The sheet-steel cover of a moving loader arm has long slots in its flat sides. Each slot needs a bright yellow filler that keeps wood dust out and makes the arm easy to see.

Datum: the slot's centre, on the cover's inner face.

- Slot: 410 × 22 mm with round ends.
- The filler sits behind the slot, inside the cover.
- The cover's top sheet is 25 mm above the slot's centre.
- Moving hoses pass 10 mm behind the inner face.
- No screw heads may show outside.
- Temperature may change by 30 K, and the arm starts and stops all day.
- No load but its own weight.
- Four to a machine, 480 a year.

Acrylic coloured right through stays yellow when scratched and needs no paint. A laser cuts it with a clean edge, so there is no tool to pay for.

The pane is 440 × 40 mm. It overlaps the slot by 9 mm above and below and 15 mm at each end, which is room for a band of adhesive tape and no screws. Its upper edge stays 5 mm under the cover's top sheet.

Acrylic grows more than steel: over 440 mm and 30 K the difference is about 58·10⁻⁶·440·30 = 0.8 mm, or 0.4 mm at each end. A rigid glue would be strained by that, so 1 mm foam tape is used, which can shear.

At 3 mm the pane is stiff enough to carry itself. With the tape it takes 4 of the 10 mm in front of the hoses. The corners have a 4 mm radius.

CAD program (CadQuery, mm):

```python
"""Slot pane. z = 0 is its taped face, 1 mm (the tape) behind the cover's inner face; z points into the cover."""

import cadquery as cq

SLOT_L = 410
SLOT_H = 22
PANE_T = 3
PANE = (SLOT_L + 30, SLOT_H + 18, 4)

width, height, corner_r = PANE

result = (
    cq.Workplane("XY")
    .rect(width, height)
    .extrude(PANE_T)
    .edges("|Z")
    .fillet(corner_r)
)
```
